The rod carries a gripper's piston force to the crosshead that works its jaws. Lengths are from the end face in the piston.
- Piston: an 8 mm seat, and an M5 screw that reaches 9.2 into the rod.
- Crosshead: 7 thick, tapped M5 through, its underside at 47.6.
- The rod slides 12 mm in an 8 mm PTFE-lined bush and a U-cup seal. It is fitted through both, crosshead end first, and turned by the piston's screw.
- Thrust 251 N. If a sprue meets one jaw first, the rod also bends with 11 N m at the bush.
- Moist air, 10 million cycles.
- 6,000 a year.

Bending decides the material's state. On 8 mm, 11 N m gives 11,000 / 50 = 220 MPa, so the stainless 303 should be drawn bar rather than annealed. It resists the moist air and turns easily. Both ends are turned first; then the rod is ground centreless to 7.96 mm for seal and bush.

The rod is round all over: a spanner flat would damage the seal's lips on the way in. At the crosshead end the last 0.8 mm tapers by 0.3 mm a side to open the lips gently.

The M5 stud is 7 mm long, the crosshead's thickness. A relief 3.9 mm across behind its thread lets the shoulder seat flat, so that the clamped shoulder carries bending and not the thread alone. The other end is tapped 11 mm deep and drilled to 13.5 mm, which clears the screw's 9.2 mm.

The part in build123d (millimetres):

```python
"""Piston rod."""

from build123d import *

M5, M5_PITCH = 5, 0.8
M5_CORE = M5 - M5_PITCH
EDGE = 0.3  # lead-in of small holes and shaft ends
RUN = 0.04  # play of a running fit, off the shaft
CROSS_H = 7
ROD_D, ROD_L, STUD_L, STUD_RELIEF_D, STUD_RELIEF_L = 8, 47.6, CROSS_H, 3.9, 1.3
ROD_THREAD, ROD_DRILL, ROD_LEAD = 11, 13.5, 0.8


def turned(outline, mode=Mode.ADD):
    """Revolves an outline of (radius, height) about Z."""
    with BuildSketch(Plane.XZ) as half:
        Polygon(*outline, align=None)
    return revolve(half.sketch, Axis.Z, mode=mode)


def rod_outline():
    """(radius, height) from the piston's end up; the taper at the shoulder leads the rod, which is round all over, through its seal."""
    rod, stud, relief, top = (ROD_D - RUN) / 2, M5 / 2, STUD_RELIEF_D / 2, ROD_L + STUD_L
    return [(rod - EDGE, 0), (rod, EDGE), (rod, ROD_L - ROD_LEAD), (rod - EDGE, ROD_L), (relief, ROD_L), (relief, ROD_L + STUD_RELIEF_L),
            (stud, ROD_L + STUD_RELIEF_L), (stud, top - stud + relief), (relief, top)]


with BuildPart() as rod:
    turned([(0, 0), *rod_outline(), (0, ROD_L + STUD_L)])
    with Locations(Plane((0, 0, 0), z_dir=(0, 0, -1))):
        CounterSinkHole(M5 / 2, M5 / 2 + EDGE, ROD_THREAD, 90)
        Hole(M5_CORE / 2, ROD_DRILL)

result = rod.part
```
